A short upright column carries the camera head of an outdoor robot. This part ends the column, once at the foot and once, turned over, at the top.

- Column: aluminium tube, 90 mm outside, to be joined for good.
- Foot and head are each screwed on with four M6 screws on a 108 mm square, and located by two 5 mm dowels, 56 mm either side of the axis.
- At the top a rubber ring of 64 mm bore seals against the outer face. A cable cup, 44 mm across, hangs through the middle; its screw heads reach 56.5 mm across.
- The robot's cover is lowered over the column through a 132 mm square opening with 12 mm corners.
- 100 N pressed down 240 mm off the axis, plus a 15 kg head.
- 200 a year.

The offset load makes 24 N m. Across the 108 mm square that is about 111 N on each of two M6 screws, so 8 mm of thread in 6061 is ample, and 8 mm plate stays flat enough to weld.

The outline is a 126 mm square with 10 mm corners. It leaves 3 mm all round as the cover passes, and 8.6 mm of metal from each screw's axis to the rounded corner. The 60 mm hole lets cup and screw heads through, yet stays inside the sealing ring's bore.

A laser cuts the outline. A 90.4 mm recess, 2 mm deep, is then milled so that the tube stands in line before welding. Welding pulls the plates, so the M6 threads and the dowel holes are made afterwards, in one jig for both ends of the column. The dowel holes have 0.04 mm of play.

The model, in build123d:

```python
"""Column flange. The tube stands in its register; two dowels clock it to the robot or to the head."""

from build123d import *

FLANGE_W = 124
FLANGE_T = 8
HEAD_BOLT = 54
CABLE_WAY = 60
REGISTER, COLUMN_DOWEL_X, POST_DOWEL_X = (90.4, 2), 56, 25
DOWEL_PLAY = 0.04
X, Y, Z = Vector(1, 0, 0), Vector(0, 1, 0), Vector(0, 0, 1)
UNDER = (Align.CENTER, Align.CENTER, Align.MAX)


def four(x, y):
    return [(x, y), (-x, y), (-x, -y), (x, -y)]


def two(x, y=0):
    return [(x, y), (-x, y)]


def frame(origin, normal=Z, x=None):
    return Location(Plane(origin, x_dir=x or (Y if abs(Vector(normal).X) > 0.7 else X), z_dir=normal))


def pattern(place, spots):
    """Places of holes or screws on a plane; their z points out of the work."""
    return [place * Pos(*spot) for spot in spots]


def raised(places, by):
    return [place * Pos(0, 0, by) for place in places]


def holes(places, d, depth, start=0):
    with Locations(*raised(places, -start)):
        Cylinder(d / 2, depth, align=UNDER, mode=Mode.SUBTRACT)


COLUMN_DOWELS, POST_DOWELS = [pattern(frame((0, 0, 0), -Z), two(x)) for x in (COLUMN_DOWEL_X, POST_DOWEL_X)]

with BuildPart() as flange:
    with BuildSketch():
        RectangleRounded(FLANGE_W + 2, FLANGE_W + 2, 10)
        Circle(CABLE_WAY / 2, mode=Mode.SUBTRACT)
    extrude(amount=FLANGE_T)
    holes(pattern(Pos(0, 0, FLANGE_T), four(HEAD_BOLT, HEAD_BOLT)), 6, FLANGE_T)
    holes([Pos(0, 0, FLANGE_T)], *REGISTER)
    holes(COLUMN_DOWELS, 5 + DOWEL_PLAY, FLANGE_T)

result = flange.part
```
